Ring pliers hold each end of a piston ring between the lever's flat tip and a jaw fixed on top of it. Design the right-hand jaw, 100,000 a year.

Datum: the axis of its single 3 mm rivet (6 mm head), on the lever's top face. The lever is 2.5 mm thick. Its straight outer edge is 6.2 mm outward, with 0.5 mm chamfers. Its inner edge is 6.9 mm inward, where the opposite jaw meets ours, so don't pass it. The tip ends 12.1 mm forward at the inner edge, slanting to 12.7 mm at the outer.

Rings are 1.2 to 6.4 mm thick and up to 4.2 mm wide, with hard, sharp corners. They lie flat on the lever and slide in from the outer side. Every thickness must be held without adjustment, and drawn back into the seat. At worst the ring pulls inward with 150 N, about 10 mm ahead of the rivet, and the jaw mustn't swivel. Expect oil and damp.

One seat for all thicknesses means a wedge. The roof starts 1.1 mm above the lever at the inner edge and rises 0.7 mm per mm outward, so each ring slides in until it is pinched. A 7° dip to the front draws it against the wall.

The jaw is blanked and folded from 1.5 mm DC01, soft enough for 0.75 mm inside radii, and its inner edge is then trimmed upright. With friction of 0.15 the ring lifts the roof's front edge with about 136 N, 7.1 mm ahead of the lip's root: 220 MPa on an 11.6 mm wide strip, above soft DC01's 200 or so. Carbonitriding 0.3 mm deep after folding carries that and resists the ring's corners. Nickel-chrome goes on last.

A skirt folded down the lever's outer edge, 2.5 mm deep, takes the swivelling load. The rivet hole is 3.2 mm, so the skirt sets the position. The wall's edge stops 1.5 mm short of the skirt's inner face, which keeps the two folds apart.

The model, in FreeCAD:

```python
"""Right jaw."""

import FreeCAD as App
import Part
from FreeCAD import Vector
from math import atan2, cos, hypot, radians, sin, tan

LEVER_T = 2.5
ARM_OUT = 25.7
RIVET_AT = (-43.5, 19.5)
RIVET_HOLE = 3.2
JAW_T, JAW_BEND_R = 1.5, 0.75
JAW_REAR, JAW_IN, LIP_ROOT, JAW_CORNER_R = 6.2, -6.9, -4.7, JAW_T / 2
SKIRT_Y, SKIRT_DROP = ARM_OUT - RIVET_AT[1], LEVER_T  # the skirt lies against the lever's edge
RELIEF_Y = SKIRT_Y - JAW_BEND_R - JAW_T / 2  # the lip's edge stays clear of the skirt's fold
WALL_FOOT, WALL_LEAN = -6.8, 1  # the seat is deep enough for rings 4.2 wide
ROOF_DIP = 7  # degrees down toward the front, so that a ring's end is drawn against the wall
SEAT_LOW, SEAT_SLOPE = 1.1, 0.7  # the seat opens outward, and wedges piston rings 1.2 to 6.4 thick
ROOF_IN, ROOF_OUT = (-11.3, JAW_IN), (-12.4, 5.8)  # the roof's front corners
JAW_OUTLINE = [(JAW_REAR, JAW_IN), (JAW_REAR, 2 * SKIRT_Y), (LIP_ROOT, 2 * SKIRT_Y), (LIP_ROOT, RELIEF_Y),
               (WALL_FOOT - WALL_LEAN, RELIEF_Y), ROOF_OUT, ROOF_IN]


def rounded(corners):
    """A closed wire from corners (point, radius), the first of them sharp."""
    points = [point for point, _ in corners]
    edges = []
    last = points[0]
    for i in range(1, len(corners)):
        corner, radius = corners[i]
        back = (points[i - 1] - corner).normalize()
        ahead = (points[(i + 1) % len(points)] - corner).normalize()
        half = back.getAngle(ahead) / 2
        reach = radius / tan(half)
        start, end = corner + back * reach, corner + ahead * reach
        edges.append(Part.LineSegment(last, start).toShape())
        if radius:
            middle = corner + (back + ahead).normalize() * (radius / sin(half) - radius)
            edges.append(Part.Arc(start, middle, end).toShape())
        last = end
    edges.append(Part.LineSegment(last, points[0]).toShape())
    return Part.Wire(edges)


def jaw_base():
    """The base, with the skirt that keeps the jaw from turning on its rivet."""
    outer = SKIRT_Y + JAW_T
    section = [(JAW_IN, 0, 0), (SKIRT_Y, 0, JAW_BEND_R), (SKIRT_Y, -SKIRT_DROP, 0), (outer, -SKIRT_DROP, 0),
               (outer, JAW_T, JAW_BEND_R + JAW_T), (JAW_IN, JAW_T, 0)]
    wire = rounded([(Vector(LIP_ROOT, y, z), radius) for y, z, radius in section])
    return Part.Face(wire).extrude(Vector(JAW_REAR - LIP_ROOT, 0, 0))


def seat_height(y):
    return SEAT_LOW + SEAT_SLOPE * (y - JAW_IN)


def lip_face(rise, depth):
    """Corners (x, z, radius) along the lip, depth above an underside whose wall is rise high."""
    wall, dip = atan2(rise, WALL_LEAN), radians(ROOF_DIP)
    mitre = depth / cos((wall + dip) / 2)
    top_x = WALL_FOOT - WALL_LEAN + mitre * sin((wall - dip) / 2)
    top_z = rise + mitre * cos((wall - dip) / 2)
    return [(LIP_ROOT, depth, 0),
            (WALL_FOOT + depth * tan(wall / 2), depth, JAW_BEND_R + JAW_T - depth),
            (top_x, top_z, JAW_BEND_R + depth),
            (3 * WALL_FOOT, top_z - (top_x - 3 * WALL_FOOT) * tan(dip), 0)]


def jaw_lip():
    """Wall and roof of the ring seat, wider than the jaw: a joggle that grows toward the outer edge."""
    extra = JAW_T * (hypot(1, SEAT_SLOPE) - 1)  # the sloping roof keeps its thickness
    sections = []
    for y in range(-8, 9, 2):
        section = lip_face(seat_height(y), 0) + lip_face(seat_height(y) + extra, JAW_T)[::-1]
        sections.append(rounded([(Vector(x, y, z), radius) for x, z, radius in section]))
    return Part.makeLoft(sections, True, False, False, 8)


lip, base = jaw_lip(), jaw_base()
top = lip.BoundBox.ZMax
corners = [Vector(x, y, -top) for x, y in JAW_OUTLINE]
outline = Part.Face(Part.makePolygon(corners + corners[:1])).extrude(Vector(0, 0, 2 * top))
outline = outline.makeFillet(JAW_CORNER_R, [e for e in outline.Edges if e.BoundBox.ZLength > top])
# the roof's square end
beyond_roof = Part.makeBox(50, 50, 50, Vector(-25, -25, 0))
beyond_roof.Placement = App.Placement(Vector(*ROOF_OUT, seat_height(RELIEF_Y)),
                                      App.Rotation(Vector(0, 0, 1), Vector(0, 1, SEAT_SLOPE)))

# the lip's flat root is a spline surface, which removeSplitter would not join to the base
unify = Part.ShapeUpgrade.UnifySameDomain(lip.fuse(base), True, True, True)
unify.build()
jaw = unify.shape().common(outline).cut(beyond_roof)
skirt_ends = [e for e in jaw.Edges
              if e.BoundBox.ZMax < -SKIRT_DROP + 0.01 and e.BoundBox.XLength < 0.01]
jaw = jaw.makeFillet(JAW_CORNER_R, skirt_ends)
jaw = jaw.cut(Part.makeCylinder(RIVET_HOLE / 2, 2 * JAW_T, Vector(0, 0, -JAW_T / 2)))

result = jaw
Part.show(result)
```
